Each suspension wire of a facade robot turns over a small pulley before it runs down to the hoist.

- Wire: 3 mm steel rope, 600 N. It leans up to 60° from upright and leaves straight down. Its centre must run 30 mm from the pulley's axis.
- Bearing: 10 x 22 x 6 mm, centred on the wire's plane and bonded in. The pulley must not be able to walk off it away from the bearing housing.
- A keeper that shuts the groove has its face 34 mm from the axis.
- Along the axis there is room for 8 mm on the housing's side of the wire's plane and 15 mm on the other.
- Slow running, outdoors, wet, with grit on the wire.
- Every gram hangs on the wires.
- 40 a year.

At 60° of lean the pulley carries 2 × 600 × sin 30° = 600 N. Spread over the wire's full width, its pressure would be only 600/(30 × 3) = 6.7 MPa, but in a 60° V it bears on two lines. Each flank takes 600/30/(2 × sin 30°) = 20 N per mm. Under a smooth steel rod that makes a peak of about 490 MPa, and the wire's strands press harder still, so they will dent 6061-T6 aluminium, which yields at 276 MPa. Once they are 0.06 mm deep, the wire has sunk by 0.06/sin 30° = 0.12 mm and also reaches the groove's floor, which then shares the load. The dents don't weaken the pulley's body, so aluminium will do, and it saves weight over steel. The groove is bare, so grit will wear it and it must be inspected.

It is turned in one chucking, so that groove and bearing seat run true to each other. The groove is a 60° V in which a 3 mm wire lies at a radius of 30 mm. The rim has a radius of 33 mm, which leaves 1 mm to the keeper, too little for the wire to slip through.

The pulley is 10 mm wide. Its 22 mm seat ends in a 2 mm lip with a 19 mm bore, on the housing's side. The lip rests on the bearing's outer ring and stops the pulley from walking outward, away from the housing.

Eight 10 mm holes lighten the web. They leave about 3.5 mm of metal round the seat and 3.9 mm under the groove.

CAD program (CadQuery, mm):

```python
"""Guide pulley."""

import math
import cadquery as cq

BOND_PLAY = 0.02
BEARINGS = {"6004": (20, 42, 12), "6900": (10, 22, 6), "6001": (12, 28, 8), "625": (5, 16, 5), "624": (4, 13, 5)}  # all stainless, with rubber seals on both sides
WIRE_D = 3  # galvanised wire rope 7 x 19, grade 1960, EN 12385-4
GROOVE_ROOT = 1.6
GUIDE_HOLES, GUIDE_HOLE_D, GUIDE_HOLE_R = 8, 10, 19.5  # in the pulley's web
GUIDE_R = 30
GUIDE_W = 10


def vee(pitch_r, out_r, angle, root):
    """Half width at the rim and radius at the root of a V-groove in which the wire lies on pitch_r."""
    slope, apex = math.tan(math.radians(angle / 2)), pitch_r - WIRE_D / 2 / math.sin(math.radians(angle / 2))
    return (out_r - apex) * slope, apex + root / 2 / slope


GUIDE_VEE = vee(GUIDE_R, GUIDE_R + 3, 60, GROOVE_ROOT)
GUIDE_LIP = 19
GUIDE_SEAT = BEARINGS["6900"][1] + BOND_PLAY

(mouth, root), half, out, seat = GUIDE_VEE, GUIDE_W / 2, GUIDE_R + 3, GUIDE_SEAT / 2
pulley = (  # seat for a 6900 bearing
    cq.Workplane("XZ")
    .polyline([(GUIDE_LIP / 2, -half), (out, -half), (out, -mouth), (root, -GROOVE_ROOT / 2), (root, GROOVE_ROOT / 2), (out, mouth), (out, half),
               (seat + 0.4, half), (seat, half - 0.4), (seat, -3), (GUIDE_LIP / 2, -3)])
    .close()
    .revolve(360, (0, 0, 0), (0, 1, 0))
)
holes = (
    cq.Workplane("XY", origin=(0, 0, -half))
    .polarArray(GUIDE_HOLE_R, 180 / GUIDE_HOLES, 360, GUIDE_HOLES)
    .circle(GUIDE_HOLE_D / 2)
    .extrude(GUIDE_W)
)

result = pulley.cut(holes)
```
